Two round plates of a small robot's base lie 26 mm apart, with running belts and gears between them. One side of the gap is open to fingers and needs a guard.

- Datum: the midpoint between two M3 threads in the lower plate, 120 mm apart along the opening.
- Two pulleys, 50.6 mm across their flanges, bound the opening. Their centres lie 37.4 mm inboard of the thread line and 105 mm to either side.
- 8 mm pillars stand 5 mm outboard of the thread line, 103 mm to either side. Touch neither pillars nor pulleys.
- No 12 mm finger may pass. A finger may push with 20 N at the top.
- The upper plate is lowered on afterwards and must seat on its pillars.
- One is needed a year.

The opening is long and low, so a bent angle closes it with one piece. I laser-cut it from 1.5 mm 5052, which takes a bend at an inside radius of one thickness.

The wall is 192 mm long, which leaves only a few millimetres to each pulley. It stands 25.5 mm high, so the upper plate clears it by 0.5 mm and rests on the pillars. Its inner face lies 10 mm inboard of the threads, just short of the pulley flanges.

The 16 mm foot points outward, where a driver reaches the two screws. Its holes are 3.4 mm and its outer corners are rounded to 2 mm.

A 20 N push at the top makes 20 x 25 = 500 N mm at the bend. Even if only 40 mm of the bend resists, that is 500 / (40 x 1.5²/6) = 33 MPa, well within the sheet.

The model, in FreeCAD:

```python
"""Belt guard. Keeps fingers from the belts' nips and the steering gears; on the other two sides the stacked belts leave no gap over 3.5 mm.

The origin lies on the lower plate at the middle of the wall's inner face, 10 mm inboard of the midpoint between the threads; x points inboard and z up.
"""

import math

import FreeCAD as App
import Part
from FreeCAD import Vector

CLEAR = {2.5: 2.7, 3: 3.4, 4: 4.5, 5: 5.5}
SPACER_L = 26
GUARD_L = 192
GUARD_FOOT = 16
GUARD_PLAY = 0.5
GUARD_PITCH = 120
SHEET_T = 1.5


def bent_section(foot, height, y, t):
    """A strip with a foot and a wall, bent at an inside radius of one thickness."""
    def bend(r):
        # from the foot round to the wall
        c, d = 2 * t, r * math.sqrt(0.5)
        return Vector(-c, y, c - r), Vector(-c + d, y, c - d), Vector(-c + r, y, c)

    outer = bend(2 * t)
    inner = bend(t)
    foot_low, foot_high = Vector(-foot, y, 0), Vector(-foot, y, t)
    wall_out, wall_in = Vector(0, y, height), Vector(-t, y, height)
    edges = [
        Part.LineSegment(foot_low, outer[0]).toShape(),
        Part.Arc(*outer).toShape(),
        Part.LineSegment(outer[2], wall_out).toShape(),
        Part.LineSegment(wall_out, wall_in).toShape(),
        Part.LineSegment(wall_in, inner[2]).toShape(),
        Part.Arc(*reversed(inner)).toShape(),
        Part.LineSegment(inner[0], foot_high).toShape(),
        Part.LineSegment(foot_high, foot_low).toShape(),
    ]
    return Part.Face(Part.Wire(edges))


GUARD_FEET = [(6 - GUARD_FOOT, s * GUARD_PITCH / 2) for s in (-1, 1)]

t = SHEET_T
section = bent_section(GUARD_FOOT, SPACER_L - GUARD_PLAY, -GUARD_L / 2, t)
part = section.extrude(Vector(0, GUARD_L, 0))

# the foot's two free corners
corners = [
    e for e in part.Edges
    if abs(e.CenterOfMass.x + GUARD_FOOT) < 1e-4 and abs(e.CenterOfMass.z - t / 2) < 1e-4
    and abs(abs(e.CenterOfMass.y) - GUARD_L / 2) < 1e-4
]
part = part.makeFillet(2, corners)

for x, y in GUARD_FEET:
    part = part.cut(Part.makeCylinder(CLEAR[3] / 2, t + 2, Vector(x, y, -1)))

result = part
Part.show(result)
```
